Four hooked toes, side by side, are drawn along a wall by this sliding frame; a quadcopter's gripper has two, so 20 are made a year. The datum is the middle of the 1 mm rod on which the toes slide. The toes are 2.4 mm wide at 2.7 mm pitch, 3 mm high, and reach 5 mm behind the rod. A second 1 mm rod, 2.8 mm higher, anchors their springs, which pull 6.7 N in all. The frame runs on two 1 mm guide rods, 8 mm to each side and 2.2 mm up, and springs of 2.4 mm on these rods push on its rear with up to 2.1 N together. A tendon pulls it rearward with up to 8.8 N, 3.7 mm below the datum and 1.6 mm off centre. The deck below lies at -1.6 mm, with an opening 14.4 mm wide. Fixed posts stop it 8 mm in front of the datum, and two blocks on the deck, 2 mm high, stop its rear ears after a draw of 4.2 mm.

The tendon pulls 5.9 mm below the guide rods, so the danger is jamming. I set the guide ears as far apart as the front stop allows: the frame is 11 mm long and the ears' centres are 9.7 mm apart. It would then jam only with friction above 9.7/(2 x 5.9) = 0.8.

Two side walls, 1.2 mm thick and 11.2 mm apart, hold both cross rods and leave the four toes 1.6 mm of play in all. The rear is open for the toes' tails. A floor 1.2 mm thick ties the walls together through the deck's opening and carries the tendon's eye.

This mix of ears, walls and eye is printed in PA12 powder. The guide holes are then drilled 1.25 mm to run freely, the cross rods' holes 1.05 mm to hold them closely, and the tendon's eye 0.6 mm, as powder can close so small a hole. A dab of silicone at each end keeps the cross rods from sliding out. The rear ears are 2.9 mm wide, enough to seat the 2.4 mm springs.

CAD program (CadQuery, mm):

```python
"""Carriage. The toe rod lies along Y through the origin and the toes point to +X; the limiter springs hook over a second rod above it."""

import cadquery as cq

WALL = 0.8  # thinnest printed wall
PLAY = 0.3  # between the rear ears and the deck
ROD_D = 1
ROD_SNUG = ROD_D + 0.05
ROD_FREE = ROD_D + 0.25
DECK_Z = 1.9
DECK_TOP = DECK_Z + WALL
TENDON_Y = 1.6
TENDON_D = 0.2
TENDON_Z = (ROD_D + TENDON_D) / 2
TENDON_HOLE = 0.6
TENDON_LUG = (2.4, 1.6)
TOE_ROD_H = 4.3
CARRIAGE_ENDS = (-3, 8)
CARRIAGE_WALL = 1.2
CARRIAGE_FLOOR = (-1, 3, -3, -1.8)  # from, to, underside, top
ANCHOR_H = 2.8  # the limiter springs' rod; being nearer the wall than the toe rod, it also presses each spine on with 0.09 N
GUIDE_H = 2.2
GUIDE_Y = 8
GUIDE_EAR = (1.3, 2.9)
TOES = 4
TOE_PITCH = 2.7
POCKET = TOES * TOE_PITCH + 0.4
TOE_ROD_L = POCKET + 2 * CARRIAGE_WALL


(rear, front), (start, end, under, floor), (ear_l, ear_d) = CARRIAGE_ENDS, CARRIAGE_FLOOR, GUIDE_EAR
top, low = GUIDE_H + ear_d / 2, DECK_TOP + PLAY - TOE_ROD_H

# side walls
carriage = (
    cq.Workplane("XZ")
    .polyline([(rear, top), (rear, low), (start, under), (end, under), (end, floor), (front, GUIDE_H - ear_d / 2), (front, top)])
    .close()
    .extrude(TOE_ROD_L / 2, both=True)
)
anchor = cq.Workplane("XZ").center(0, ANCHOR_H).circle(ROD_D / 2 + WALL).extrude(TOE_ROD_L / 2, both=True)
carriage = (
    carriage.union(anchor)
    .cut(cq.Workplane("XY", origin=(0, 0, floor)).box(4 * front, POCKET, 4 * top, centered=(True, True, False)))
    .cut(cq.Workplane("XY", origin=(start - front, 0, 0)).box(front, POCKET, 4 * top, centered=(False, True, True)))
)

# ears on the guide rods
for x, foot in ((rear, low), (front - ear_l, GUIDE_H - ear_d / 2)):
    ears = (
        cq.Workplane("XY", origin=(x, 0, foot))
        .pushPoints([(0, -GUIDE_Y), (0, GUIDE_Y)])
        .box(ear_l, ear_d, top - foot, centered=(False, True, False))
    )
    carriage = carriage.union(ears)

# eye for the tendon
lug_r = TENDON_LUG[0] / 2
eye = (
    cq.Workplane("XZ", origin=(start + lug_r, TENDON_Y, TENDON_Z - TOE_ROD_H))
    .moveTo(-lug_r, 0)
    .threePointArc((0, -lug_r), (lug_r, 0))
    .lineTo(lug_r, lug_r)
    .lineTo(-lug_r, lug_r)
    .close()
    .moveTo(0, 0)
    .circle(TENDON_HOLE / 2)
    .extrude(TENDON_LUG[1] / 2, both=True)
)
carriage = carriage.union(eye)

# rod holes
guide_rods = (
    cq.Workplane("YZ")
    .pushPoints([(-GUIDE_Y, GUIDE_H), (GUIDE_Y, GUIDE_H)])
    .circle(ROD_FREE / 2)
    .extrude(2 * front, both=True)
)
cross_rods = (
    cq.Workplane("XZ")
    .pushPoints([(0, 0), (0, ANCHOR_H)])
    .circle(ROD_SNUG / 2)
    .extrude(TOE_ROD_L, both=True)
)
result = carriage.cut(guide_rods).cut(cross_rods)
```
